- Job: the body of a servo motor. It holds the stator core, joins the two end brackets and sheds the heat.
- Datum: front seam face, z = 0, on the motor's axis. The rear seam is at z = 162 mm.
- Core: steel, 165.25 mm outside, from z = 29 to 167. It must not turn under 119 N m with both at 125 °C.
- Brackets: bores of 171 H7, 6.3 deep, each sealed by an O-ring of 168 x 1.5.
- Bolts: four M8 an end at 14 kN, reaching 32.4 past the seam. Front ones at (-46, 82.5), rear ones at (46, 82.5), each repeated every 90°.
- Dowels: 4 x 12 mm at (51, 74.5) in both ends, standing out 5.
- Eye bolts: M8, 13 mm shank, on the top face at y = 90; x = 46, z = 61 and x = -46, z = 112.
- Room: 180 mm square, clear of M12 heads at (±70.7, ±70.7).
- 4,000 a year.

Everything along the body repeats one section, so it is extruded in 6063-T6, which also conducts heat well. Eight ribs, 18 mm wide and 46 mm off the centre planes, carry the threads and leave the corners open: 12 mm from M12 centre to barrel, where a socket head needs 9.

The 162 mm bore is turned to 165 from z = 29, which leaves a 1.5 mm shoulder to locate the core. The shrink is 0.25 mm. Heat takes 12e-6 x 165 x 105 = 0.21 of it. The remaining 0.04 presses with 1.1 MPa through the 5.5 mm wall and holds about 1,000 N m.

The core reaches into the rear spigot, which swells when the frame goes on. That spigot and its groove are therefore turned 0.2 mm smaller than the front ones.

Threads run 35 mm deep, with the first 12 opened to 9 mm so that the bolts can stretch. About 20 mm of thread still engages. The eye-bolt holes stop some 2 mm short of the core.

The part in CadQuery (millimetres):

```python
"""Frame. z = 0 is its front seam. A size that ends in _AT is a distance behind the motor's flange face, which lies 22 mm in front of that seam."""

import math
import cadquery as cq

LEAD = 0.6  # lead-in chamfer of seats and spigots
PITCH = {2.5: 0.45, 3: 0.5, 4: 0.7, 5: 0.8, 6: 1, 8: 1.25, 24: 3}
TAP_DRILL = {2.5: 2.05, 3: 2.5, 4: 3.3, 5: 4.2, 6: 5, 8: 6.8, 24: 21}
CLEAR = {2.5: 2.7, 3: 3.4, 4: 4.5, 6: 6.6, 8: 9}
DRILL_POINT = 140
FLANGE = 180
FRONT_SEAM_AT = 22
REAR_SEAM_AT = 184
FRAME_L = REAR_SEAM_AT - FRONT_SEAM_AT
BARREL_D = 176
RIB_W = 18
RIB_OFF = 46  # from the centre plane to the middle of a rib
RIB_R = 1.5
FRAME_BORE = 162  # as extruded
SPIGOT_D, SPIGOT_FIT = 171, 0.1  # H7/f7
SPIGOT_L = 6
SPIGOT_GROWTH = 0.2  # the rear spigot and its groove are turned this much smaller: they swell as the frame is shrunk on
GROOVE_D, GROOVE_W = 168.6, 2.2
BOLT_OUT = 82.5
BOLT_TAP = 35
BOLT_FREE = 12
FRONT_BOLT = (-RIB_OFF, BOLT_OUT)  # each set of four stands like a pinwheel
REAR_BOLT = (RIB_OFF, BOLT_OUT)
DOWEL = (51, 74.5)  # clocks each bracket
DOWEL_D = 4
DOWEL_IN = 7
DOWEL_ROOM = 1
EYES = [(RIB_OFF, 83, 27), (-RIB_OFF, 134, 0)]  # across, behind the flange face, turned by
EYE_TAP = 15
STACK_AT = 51
STATOR_OD = 165


def lean(depth, angle):
    """How far a drafted face moves over that depth."""
    return depth * math.tan(math.radians(angle))


def polar(radius, angle):
    return radius * math.cos(math.radians(angle)), radius * math.sin(math.radians(angle))


def turned_by(point, angle):
    c, s = polar(1, angle)
    return point[0] * c - point[1] * s, point[0] * s + point[1] * c


def pinwheel(point):
    return [turned_by(point, angle) for angle in (0, 90, 180, 270)]


def at_height(points, z):
    return [cq.Location((x, y, z)) for x, y in points]


def facing_front(points, z):
    """Places for holes and screws that go in along +z."""
    return [cq.Location((x, y, z), (1, 0, 0), 180) for x, y in points]


def facing_up(points, y):
    """Places, given as (x, z), for holes and screws that go in from above."""
    return [cq.Location((x, y, z), (1, 0, 0), -90) for x, z in points]


def turned(corners):
    """A round piece from half its section, as (radius, z) corners."""
    return cq.Workplane("XZ").polyline(corners).close().revolve(360, (0, 0, 0), (0, 1, 0))


def drilled_depth(d, depth):
    """Full-diameter depth of the tap drill under a thread of that depth."""
    return round(depth + 1.6 * PITCH[d], 1)


def point_length(d):
    return lean(d / 2, 90 - DRILL_POINT / 2)


def blind_hole(d, depth):
    return turned([(0, 0), (0, -depth - point_length(d)), (d / 2, -depth), (d / 2, 0)])


def tapped_hole(d, depth):
    drill = blind_hole(TAP_DRILL[d], drilled_depth(d, depth))
    return drill.union(cq.Workplane("XY").circle(d / 2).extrude(-depth))


def placed(hole, places):
    return cq.Workplane("XY").pushPoints(places).eachpoint(lambda place: hole.val().moved(place), True)


def frame_blank():
    length = FRAME_L + 2 * SPIGOT_L
    base = cq.Workplane("XY", origin=(0, 0, -SPIGOT_L))
    ribs = base.rarray(2 * RIB_OFF, 1, 2, 1).rect(RIB_W, FLANGE).extrude(length).edges("|Z").fillet(RIB_R)
    return (
        base.circle(BARREL_D / 2)
        .extrude(length)
        .union(ribs)
        .union(ribs.rotate((0, 0, 0), (0, 0, 1), 90))
        .edges("|Z")
        .filter(lambda e: abs(math.hypot(e.Center().x, e.Center().y) - BARREL_D / 2) < 0.01 and abs(e.Center().y) > 1)
        .fillet(RIB_R)
        .cut(base.circle(FRAME_BORE / 2).extrude(length))
    )


def spigot_cut(under):
    """What the lathe takes off one end of the frame, which ends at z = SPIGOT_L."""
    r, floor, near, far = (SPIGOT_D - SPIGOT_FIT - under) / 2, (GROOVE_D - under) / 2, (SPIGOT_L - GROOVE_W) / 2, (SPIGOT_L + GROOVE_W) / 2
    return turned([(FLANGE, 0), (FLANGE, SPIGOT_L), (r - LEAD, SPIGOT_L), (r, SPIGOT_L - LEAD), (r, far), (floor, far), (floor, near), (r, near), (r, 0)])


end, shoulder, r = FRAME_L + SPIGOT_L, STACK_AT - FRONT_SEAM_AT, STATOR_OD / 2
bolt_places = facing_front(pinwheel(FRONT_BOLT), 0) + at_height(pinwheel(REAR_BOLT), FRAME_L)
dowel_places = facing_front([DOWEL], 0) + at_height([DOWEL], FRAME_L)
eye_places = facing_up([(x, z - FRONT_SEAM_AT) for x, z, _ in EYES], FLANGE / 2)

frame = (
    frame_blank()
    .cut(spigot_cut(SPIGOT_GROWTH).translate((0, 0, FRAME_L)))
    .cut(spigot_cut(0).rotate((0, 0, 0), (1, 0, 0), 180))
    .cut(turned([(0, shoulder), (r, shoulder), (r, end - LEAD), (r + LEAD, end), (0, end)]))  # stator seat
    .cut(placed(tapped_hole(8, BOLT_TAP), bolt_places))
    .cut(placed(blind_hole(CLEAR[8], BOLT_FREE), bolt_places))
    .cut(placed(blind_hole(DOWEL_D, DOWEL_IN + DOWEL_ROOM), dowel_places))
    .cut(placed(tapped_hole(8, EYE_TAP), eye_places))
)

result = frame
```
